A satellite receiver is screwed onto the sheet-metal roof of an electronics box on a rail trolley. There are three holes in the roof beneath it, and rain must not reach them. Design what goes in between; 10 a year.

Datum is the receiver's middle.
- The receiver's base is 100 × 135 mm with 10 mm corner radii.
- Two feet, 8 mm across, stand on the roof and hold the base 2 mm above it. They are at opposite corners, 40 mm along the short side and 57.5 mm along the long side from the middle. An M4 screw comes up through each.
- Sockets 24 mm across point down through a 30 mm hole in the roof.
- The roof is aluminium sheet, 1.5 mm thick.

The receiver weighs 0.44 kg, and only the two screws press it down. Service staff take it off now and then, outdoors.

The gap is fixed at 2 mm by the feet, so the seal has to fill it without much force from two M4 screws. Closed-cell EPDM foam does that if its area is small: a 3 mm sheet is squeezed by a third, takes up no water, and springs back when the receiver is lifted. Solid rubber would hold the feet off the roof.

It is three narrow rings in one piece: 42 mm outside round the socket hole, and 20 mm outside round each foot, flush with the base's rounded corners. Strips 4 mm wide join them, so the feet set the middle ring in its place too. Foam over the receiver's whole base, 100 × 135 mm, would give water a wider band to cross.

But that is too much foam for the roof. Squeezed by a third it presses with about 0.05 N/mm², which makes 630 N over its 12,600 mm². A strip of the roof between the feet, 140 mm apart, would sag 2.5 mm under that pressure even with its ends held stiff, and the whole squeeze is only 1 mm. Such a piece would be tight near the feet and hardly squeezed round the socket hole. The middle ring presses with 34 N at most and the two strips with 16 N, the roof gives about 0.4 mm, and a squeeze of a fifth is left.

The seal is stuck to the receiver's base, so that it isn't lost or caught under a foot when the receiver is taken off and put back.

The middle hole is 30 mm, like the roof's, and leaves the sockets 3 mm all round. The two holes for the feet are 8.5 mm, a quarter of a millimetre clear each side, so no foam gets under a foot and upsets the gap.

It is laser cut from sheet, which needs no cutting die for ten pieces.

The model, in build123d:

```python
"""Receiver seal: three rings, joined by narrow strips."""

from build123d import *

SIDES = (-1, 1)
CUT = Mode.SUBTRACT
SEAL_T = 3
RECEIVER = (100, 135, 34)
RECEIVER_HOLE = 30
RECEIVER_FOOT_D = 8  # its feet leave the seal its gap
SOCKET_RING_D, FOOT_RING_D, STRIP_W = 42, 20, 4  # narrow, so that the foam doesn't bow the roof


def unit_holes(size, centre=(0, 0)):
    """The two fixing holes under a bought case, across its diagonal."""
    return [(centre[0] + s * (size[0] / 2 - 10), centre[1] + s * (size[1] / 2 - 10)) for s in SIDES]


def bores(points, d):
    with Locations(*points):
        Circle(d / 2, mode=CUT)


with BuildPart() as seal:
    with BuildSketch():
        Circle(SOCKET_RING_D / 2)
        with Locations(*unit_holes(RECEIVER)):
            Circle(FOOT_RING_D / 2)
        SlotCenterPoint((0, 0), unit_holes(RECEIVER)[1], STRIP_W)  # from foot to foot, it joins the rings
        bores([(0, 0)], RECEIVER_HOLE)
        bores(unit_holes(RECEIVER), RECEIVER_FOOT_D + 0.5)
    extrude(amount=SEAL_T)

result = seal.part
```
